- Job: carry the cooling plates, two heat pipes and a copper block of a passive server heatsink, and pass the clamp force to the block.
- Datum: centre of the processor lid's top; x along the air, z up.
- Plates: soldered at z = 7.0 mm; 94 mm long within y = ±31.3, 67 mm long from there to ±44.2.
- Pipes: 7.8 mm wide, z = 3.9 to 6.9. One U has its bend centred at (-11.5, -23.5), radius 18, with legs to y = 30.5. The other is turned 180° about z. Both are soldered to the plates and block.
- Block: 36 mm square, corners R4, top at z = 3.8, soldered.
- Screws: 5 mm shanks at (±40, ±40), floating at least 0.2 mm; 10 mm washers at z = 6.7, up to 53 N each; 9 mm clips bear underneath.
- Room: 105 x 105 mm, nothing below z = 0.
- 100,000 a year.

The pipes set the thickness. Their grooves go 3.3 mm down from the plate seat, and a 5.5 mm base leaves a 2.2 mm floor. Its underside then stands 1.5 mm clear of the lid.

I choose 6063-T6, sawn from extruded flat, milled from both sides and nickel plated so that solder wets it. A copper base of this shape would weigh over three times as much.

- Grooves are 8.2 mm wide, 0.2 mm clear of the pipe on each side, with R2 at the floor to follow its round edges.
- A 36.4 mm window from below takes the block against a ledge 3.2 mm under the plate seat.
- Two openings, 8.2 x 36 mm, let the inner pipe legs meet the block at full width.
- Holes of 5.5 mm give the screws 0.25 mm of float all round.
- The corners are milled 0.3 mm down for the washers.

The outline is 94 x 93 mm. It carries the long plates fully and leaves 0.9 mm outside each pipe bend.

The part in CadQuery (millimetres):

```python
"""Base. Its underside is at z = 0 here, which is z = 1.5 in the brief."""

import cadquery as cq

SCREW_PITCH = 80
FIN_PITCH = 2.15
FIN_T = 0.3
SHORT_FIN = 67
FIN_COUNT, SHORT_COUNT = 42, 6  # plates in all; short ones at each end
STACK_Y = (FIN_COUNT - 1) * FIN_PITCH + FIN_T
BASE_X, BASE_Y, BASE_T, EDGE_R = 94, 93, 5.5, 0.5
SEAT_DEPTH, SEAT_R, PAD_R = 0.3, 6, 3  # milled corners under the springs
SEAT_X, SEAT_Y = SHORT_FIN / 2, STACK_Y / 2 - SHORT_COUNT * FIN_PITCH
HOLE_D, HOLE_CHAMFER = 5.5, 0.2  # the screws float to find their posts
SOLDER, SOLDER_BED = 0.2, 0.1  # gap beside pipes and block, and between the pipes and the fins or block
BEND_R, BEND_X, BEND_Y = 18, -11.5, -23.5
PIPE_T = 3
PIPE_W = 7.8
PIPE_LEG = 54
TIP_L = 6
GROOVE_W, GROOVE_DEPTH, GROOVE_LEG = PIPE_W + 2 * SOLDER, PIPE_T + SOLDER_BED + SOLDER, PIPE_LEG - TIP_L / 2
GROOVE_R = 2  # the floor follows the pipe's round sides
BLOCK = 36
BLOCK_R = 4
WINDOW, WINDOW_R, WINDOW_DEPTH = BLOCK + 2 * SOLDER, BLOCK_R + SOLDER, BASE_T - PIPE_T - 2 * SOLDER_BED
OPENING_X, OPENING_R = BEND_X + BEND_R, 3.5  # the inner grooves open into the window at their full width
CORNERS = [(sx * SCREW_PITCH / 2, sy * SCREW_PITCH / 2) for sx, sy in ((-1, -1), (1, 1), (1, -1), (-1, 1))]  # in tightening order


def u_groove():
    """The U-shaped groove, about the centre of its bend."""
    outer, inner = BEND_R + GROOVE_W / 2, BEND_R - GROOVE_W / 2
    tip = GROOVE_LEG + GROOVE_W / 2
    return (
        cq.Workplane("XY")
        .moveTo(-outer, GROOVE_LEG)
        .lineTo(-outer, 0)
        .threePointArc((0, -outer), (outer, 0))
        .lineTo(outer, GROOVE_LEG)
        .threePointArc((BEND_R, tip), (inner, GROOVE_LEG))
        .lineTo(inner, 0)
        .threePointArc((0, -inner), (-inner, 0))
        .lineTo(-inner, GROOVE_LEG)
        .threePointArc((-BEND_R, tip), (-outer, GROOVE_LEG))
        .close()
        .extrude(-GROOVE_DEPTH)
        .faces("<Z")
        .edges()
        .fillet(GROOVE_R)
    )


groove = u_groove().translate((BEND_X, BEND_Y, BASE_T))

seat_plane = cq.Workplane("XY", origin=(0, 0, BASE_T - SEAT_DEPTH))
pad = (
    seat_plane.rect(2 * SEAT_X, BASE_Y)
    .extrude(SEAT_DEPTH)
    .edges("|Z")
    .fillet(PAD_R)
    .union(seat_plane.rect(2 * BASE_X, 2 * SEAT_Y).extrude(SEAT_DEPTH))
    .edges("|Z")
    .edges(cq.selectors.BoxSelector((-BASE_X / 2, -SEAT_Y - 1, 0), (BASE_X / 2, SEAT_Y + 1, 2 * BASE_T)))
    .fillet(SEAT_R)
)
seats = seat_plane.rect(BASE_X, BASE_Y + 2).extrude(SEAT_DEPTH).cut(pad)

window = cq.Workplane("XY").rect(WINDOW, WINDOW).extrude(WINDOW_DEPTH).edges("|Z").fillet(WINDOW_R)
openings = (
    cq.Workplane("XY")
    .pushPoints([(-OPENING_X, 0), (OPENING_X, 0)])
    .rect(GROOVE_W, WINDOW - 2 * SOLDER)
    .extrude(BASE_T)
    .edges("|Z")
    .fillet(OPENING_R)
)
holes = cq.Workplane("XY").pushPoints(CORNERS).circle(HOLE_D / 2).extrude(BASE_T)

result = (
    cq.Workplane("XY")
    .box(BASE_X, BASE_Y, BASE_T, centered=(True, True, False))
    .edges("|X")
    .fillet(EDGE_R)
    .cut(seats)
    .cut(groove)
    .cut(groove.rotate((0, 0, 0), (0, 0, 1), 180))
    .cut(window)
    .cut(openings)
    .cut(holes)
    .edges("%CIRCLE")
    .filter(lambda e: e.IsClosed())
    .chamfer(HOLE_CHAMFER)
)
```
